Each finger of a robot gripper is swung by a pair of flat links, and this is one of the pair. The datum is its pivot, an 8 mm pin. A bronze worm wheel turns on the same pin and drives the link through two M4 screws at ±10 on the link's centre line. The finger hangs on a 6 mm pin at 134. A web between the two links is fixed with M3 screws at 48 and 84. The links lie 22 apart in a slot 32.4 high. A parallel guide link, 13 wide, comes as near as 22 from centre line to centre line. The far pin loads each link with up to 140 N crosswise. Wet and gritty. 240 a year.

The slot leaves 5.2 for each link, so it is 5 mm plate, laser-cut and then reamed for the pins.

The arm is 15 wide, which keeps 8 clear of the guide link. Round the pivot it grows to a boss of 32, because the M4 heads need metal about them, and a 10 mm fillet joins the two. The highest stress lies where that fillet ends, 19 from the pivot: 140 N × 115 mm on a 5 × 15 section is 86 MPa. 7075 bears far more; I choose it for that reserve when the gripper is knocked.

The M4 heads are countersunk flush, since only 0.2 is left to the slot. The bores are 8.03 and 6.03, free on their pins.

The model, in CadQuery:

```python
"""Drive link."""

import cadquery as cq

LINK_L = 134
LINK_W = 15
LINK_T = 5
LINK_SCREW_R = 10
LINK_WEB_SCREWS = (48, 84)
CLEARANCE = {3: 3.4, 4: 4.5, 5: 5.5, 6: 6.6, 8: 9}  # ISO 273, medium

web = (
    cq.Workplane("XY")
    .center(LINK_L / 2, 0)
    .slot2D(LINK_L + LINK_W, LINK_W)
    .extrude(LINK_T)
)

link = (
    cq.Workplane("XY")
    .circle(16)
    .extrude(LINK_T)
    .union(web)
    .edges("|Z")
    .edges(cq.selectors.BoxSelector((10, -LINK_W, -1), (15.9, LINK_W, LINK_T + 1)))
    .fillet(10)
)

link = (
    link.faces(">Z")
    .workplane(origin=(0, 0, LINK_T))
    .hole(8.03)
    .pushPoints([(LINK_L, 0)])
    .hole(6.03)
    .pushPoints([(LINK_SCREW_R, 0), (-LINK_SCREW_R, 0)])
    .cskHole(CLEARANCE[4], 2.24 * 4, 90)
    .pushPoints([(x, 0) for x in LINK_WEB_SCREWS])
    .hole(CLEARANCE[3])
)

result = link
```
